- Closes the ends of a spraying drone's arms against mist, and keeps what runs inside from chafing on the tube's edge.
- Fits two tube bores: 37 mm at the arm's inner end and 38 mm at its outer end.
- Passes a 9 mm sleeved cable loom centred 4 mm to one side of the tube's axis and 1 mm up, and a 6 mm hose 9 mm to the other side and 5 mm down. Two of the six arms have no hose.
- The loom already has its plug on, so the bung can't be threaded over its end. The hose's ends are plain until they are pushed into their fittings, but in service it is held at both ends.
- No load but vibration; it must stay put by itself and come out by hand.
- 3,600 a year, two for each arm.

One soft piece can serve both bores if it is larger than either. A 39 mm disc of closed-cell foam is squeezed by 2 mm in the narrower tube and by 1 mm in the wider, which holds it without glue.

It is stamped from 6 mm strip on a steel-rule die, outline, holes and cuts in one stroke. The holes are 9 and 6 mm, the same as loom and hose, so the foam closes on them and keeps them off the metal. Nearly 7 mm of foam remains between the holes and 6 mm outside them, enough not to tear.

A whole disc wouldn't pass the loom's plug, so a cut from the edge to each hole lets the loom and the hose in sideways. The cuts take no foam out, and the squeeze in the tube keeps them shut; the model draws them 0.1 mm wide so that they show. On the two arms without a hose an open small hole would leave mist a 6 mm way in at both ends. There the slug stamped out of it is glued back in before the bung is fitted, which still keeps a single part.

CAD program (FreeCAD, mm):

```python
"""Tube bung. Shuts each end of an arm, grips loom and hose, and keeps them off the tube's edge. A cut from the edge lets each into its hole"""

import FreeCAD as App
import Part
from FreeCAD import Vector

TUBE_D = 40
TUBE_WALL = 1.5
LOOM_D, HOSE_D, BUNG_T, BUNG_LOOM_AT, BUNG_HOSE_AT = 9, 6, 6, (-4, 1), (9, -5)  # on an arm without a hose, the small hole's slug is glued back in
SLIT_W = 0.1  # the die's cuts take nothing out; they are drawn this wide to show

bung = Part.makeCylinder(TUBE_D / 2 - TUBE_WALL + 1, BUNG_T)
for (x, y), d, slit_x in ((BUNG_LOOM_AT, LOOM_D, -TUBE_D / 2), (BUNG_HOSE_AT, HOSE_D, 0)):
    hole = Part.makeCylinder(d / 2, BUNG_T, Vector(x, y, 0))
    slit = Part.makeBox(TUBE_D / 2, SLIT_W, BUNG_T, Vector(x + slit_x, y - SLIT_W / 2, 0))  # out through the edge
    bung = bung.cut(hole).cut(slit)

result = bung.removeSplitter()
Part.show(result)
```
